- Cover the outer side of a tracked robot's left running gear against stones and knocks, and let mud fall out. 60 a year.
- Positions are (rearward, up from the ground) in mm. Depth is measured outward from the frame plate.
- Five M5 posts end at depth 70: (191, 255), (196, 200), (599, 255), (575, 200) and (775, 220). The last only needs to back the cover.
- Road wheel axles at 185, 367, 549 and 731, height 87, end at depth 60. Their nuts, with Ø26 flanges, should stay in reach of a socket.
- Return roller axles at (322, 272) and (683, 272) also end at depth 60.
- Stay between 60 and 300 mm above the ground, and within depth 80.
- It comes off for track changes, so one person must handle it.

One flat sheet on the posts does the job, so I cut it by laser from 3 mm 5052 and fold it once. It is 861 mm long and spans heights 75 to 275.

The fold is an 18 mm flange along the top, which stiffens the long edge. It would reach in to depth 55 and strike the return rollers' axles, so two notches cut it back to depth 62, 2 mm clear of their ends.

Four arches of 30 mm radius open the lower edge at the road wheels. Each nut flange lies within 25 mm of its arch's centre, so a socket goes on with the skirt in place.

Ten slots, 14 mm wide and sloping at 40°, let mud out. Long and short ones alternate. Four 5.5 mm holes take the screws, and the fifth post backs the rear end without one. Edges are broken on the router, since hands lift it off.

The part in FreeCAD (millimetres):

```python
"""Left skirt."""

import math
import FreeCAD as App
import Part
from FreeCAD import Vector

CLEAR = {3: 3.4, 4: 4.5, 5: 5.5, 6: 6.6, 8: 9, 10: 11}  # clearance holes

BELT_T = 12
TREAD_H = 10
WHEEL_D = 130
FIRST_WHEEL = 185
WHEEL_PITCH = 182
WHEELS = [(FIRST_WHEEL + k * WHEEL_PITCH, TREAD_H + BELT_T + WHEEL_D / 2) for k in range(4)]
SKIRT_T = 3
SKIRT_TOP = 275
SKIRT_FLANGE = 18
SKIRT_NOTCH = 7
SKIRT_SPAN, SKIRT_NOTCHES = (40, 678), [(235, 378), (595, 678)]
SKIRT_BOTTOM, ARCH_R = 75, 30
SKIRT_FRONT, SKIRT_REAR = [(14, 195), (148, SKIRT_BOTTOM)], [(767, SKIRT_BOTTOM), (876, 136), (870, 213)]
FIRST_SLOT, SLOT_PITCH, SLOT_W, SLOT_LENGTHS, SLOT_SLOPE = (112, 241), 62, 14, (108, 56), 40
SKIRT_SCREWS = [(191, 255), (196, 200), (599, 255), (575, 200)]


def holes(d, places):
    """Cutters for round holes through the sheet."""
    return [Part.makeCylinder(d / 2, SKIRT_T + 2, Vector(x, y, -SKIRT_T - 1)) for x, y in places]


def slot(x, y, length, width, angle):
    """Cutter for a slot through the sheet, from the centre of its first end."""
    r = width / 2
    a, b, c, d = Vector(0, -r, 0), Vector(length, -r, 0), Vector(length, r, 0), Vector(0, r, 0)
    wire = Part.Wire([
        Part.makeLine(a, b),
        Part.Arc(b, Vector(length + r, 0, 0), c).toShape(),
        Part.makeLine(c, d),
        Part.Arc(d, Vector(-r, 0, 0), a).toShape(),
    ])
    cutter = Part.Face(wire).extrude(Vector(0, 0, SKIRT_T + 2))
    cutter.Placement = App.Placement(Vector(x, y, -SKIRT_T - 1), App.Rotation(Vector(0, 0, 1), angle))
    return cutter


def bent_flange(start, end):
    """The flange along the top, bent at an inner radius of the sheet's thickness."""
    t = SKIRT_T
    bend = SKIRT_TOP - 2 * t

    def point(y, z):
        return Vector(start, y, z)

    def middle(r):
        return point(bend + r * math.sqrt(0.5), -2 * t + r * math.sqrt(0.5))

    wire = Part.Wire([
        Part.makeLine(point(SKIRT_TOP, -SKIRT_FLANGE), point(SKIRT_TOP, -2 * t)),
        Part.Arc(point(SKIRT_TOP, -2 * t), middle(2 * t), point(bend, 0)).toShape(),
        Part.makeLine(point(bend, 0), point(bend - t, 0)),
        Part.makeLine(point(bend - t, 0), point(bend - t, -t)),
        Part.makeLine(point(bend - t, -t), point(bend, -t)),
        Part.Arc(point(bend, -t), middle(t), point(SKIRT_TOP - t, -2 * t)).toShape(),
        Part.makeLine(point(SKIRT_TOP - t, -2 * t), point(SKIRT_TOP - t, -SKIRT_FLANGE)),
        Part.makeLine(point(SKIRT_TOP - t, -SKIRT_FLANGE), point(SKIRT_TOP, -SKIRT_FLANGE)),
    ])
    return Part.Face(wire).extrude(Vector(end - start, 0, 0))


def make_right_skirt():
    """z = 0 is its outer face."""
    start, end = SKIRT_SPAN
    bend = SKIRT_TOP - 2 * SKIRT_T
    outline = [(start, bend), *SKIRT_FRONT, *SKIRT_REAR, (end, bend), (start, bend)]
    wire = Part.makePolygon([Vector(x, y, 0) for x, y in outline])
    skirt = Part.Face(wire).extrude(Vector(0, 0, -SKIRT_T))
    corners = [e for e in skirt.Edges
               if abs(e.CenterOfMass.z + SKIRT_T / 2) < 0.01 and e.CenterOfMass.y < bend - 1]
    skirt = skirt.makeFillet(4, corners)

    cutters = holes(2 * ARCH_R, [(y, SKIRT_BOTTOM) for y, _ in WHEELS])
    cutters += holes(CLEAR[5], SKIRT_SCREWS)
    for k in range(10):
        length = SLOT_LENGTHS[k % 2]
        cutters.append(slot(FIRST_SLOT[0] + k * SLOT_PITCH, FIRST_SLOT[1], length, SLOT_W, -SLOT_SLOPE))
    skirt = skirt.cut(cutters)

    skirt = skirt.fuse(bent_flange(start, end)).removeSplitter()
    for a, b in SKIRT_NOTCHES:  # clear of the return rollers' axles
        skirt = skirt.cut(Part.makeBox(b - a, 2 * SKIRT_T, SKIRT_NOTCH,
                                       Vector(a, SKIRT_TOP - SKIRT_T, -SKIRT_FLANGE)))
    return skirt.removeSplitter()


result = make_right_skirt().mirror(Vector(0, 0, 0), Vector(0, 0, 1))
Part.show(result)
```
